The front wheel of a rubber track on a sewer robot consists of two discs on a common hub, which turns on a fixed axle. Design the hub. Sizes are from its middle plane.

- Bearings: two ball bearings 20 × 47 × 14. The axle's shoulders hold their inner rings 29 mm either side of the middle.
- Outside each bearing: two lip seals 30 × 47 × 7.
- Discs: 8 mm thick, bore 62.2 mm, inner faces at 33 mm either side.
- The track's guide lugs run between the discs, within 28 mm of the middle and down to a radius of 86 mm.
- The fork that holds the axle is 116 mm wide inside.
- Tightening the axle must not load the bearings against each other.
- Radial load: 8.6 kN with the track jammed in reverse.
- Sandy water to 30 m depth; grease is pumped through the hub.
- 80 a year.

Everything here is round about one axis, so the hub is turned from 304 bar, which resists the water and welds to the discs. It is 114 mm long and clears the fork by 1 mm each side.

Seats of 61.9 mm take the discs, and shoulders at ±33 mm set their spacing. The middle is 69 mm across, far inside the guide lugs.

Each end has one bore of 46.98 mm, a press fit for both the bearing and its seals. The inboard bearing stops on the hub's shoulder at 29 mm. The outboard shoulder lies at 28.4 mm, so that bearing meets the axle first and 0.6 mm stays free: the two can't be clamped against each other. Between them a 40 mm bore holds grease.

Half the load on a bearing's 47 × 14 mm is 6.5 MPa, so the 7.5 mm wall has plenty in hand. The seats are finished after the discs are welded on, since the weld would pull them out of round.

The part in FreeCAD (millimetres):

```python
"""Idler hub."""

import math
import FreeCAD as App
import Part
from FreeCAD import Vector

ROLLER_HALF = 57
WHEEL_BEARING, WHEEL_SEAL = (20, 47, 14), (30, 47, 7)  # at each end a bearing 6204 C3 behind two pressure seals, their sprung lips toward the sludge
WHEEL_SEAT, WHEEL_BORE_R = ROLLER_HALF - 2 * WHEEL_SEAL[2] - WHEEL_BEARING[2], (WHEEL_BEARING[1] - 0.02) / 2  # press fit N7
WHEEL_FLOAT = 0.6  # the outboard seat is so much deeper: its bearing stops on the axle's shoulder, clear of the hub's
IDLER_HUB_D = 70
IDLER_SEAT_D = 62
IDLER_DISC_AT = 33


def chamfered(profile):
    """Corners (r, z) or (r, z, chamfer) of a half section, as plain points."""
    points = []
    for k, (r, z, *c) in enumerate(profile):
        for other in (profile[k - 1], profile[(k + 1) % len(profile)]) if c else ():
            far = math.dist((r, z), other[:2])
            points.append((r + (other[0] - r) * c[0] / far, z + (other[1] - z) * c[0] / far))
        points += [] if c else [(r, z)]
    return points


def half_section(profile):
    points = [Vector(r, 0, z) for r, z in chamfered(profile)]
    return Part.Face(Part.makePolygon(points + points[:1]))


DEEP_SEAT = WHEEL_SEAT - WHEEL_FLOAT
WHEEL_BORE = [(WHEEL_BORE_R, ROLLER_HALF, 0.6), (WHEEL_BORE_R, DEEP_SEAT), (20, DEEP_SEAT), (20, -WHEEL_SEAT), (WHEEL_BORE_R, -WHEEL_SEAT), (WHEEL_BORE_R, -ROLLER_HALF, 0.6)]
IDLER_HUB = [(IDLER_SEAT_D / 2 - 0.05, -ROLLER_HALF, 1), (IDLER_SEAT_D / 2 - 0.05, -IDLER_DISC_AT), (IDLER_HUB_D / 2 - 0.5, -IDLER_DISC_AT), (IDLER_HUB_D / 2 - 0.5, IDLER_DISC_AT), (IDLER_SEAT_D / 2 - 0.05, IDLER_DISC_AT), (IDLER_SEAT_D / 2 - 0.05, ROLLER_HALF, 1), *WHEEL_BORE]

hub = half_section(IDLER_HUB).revolve(Vector(0, 0, 0), Vector(0, 0, 1), 360)

result = hub
Part.show(result)
```
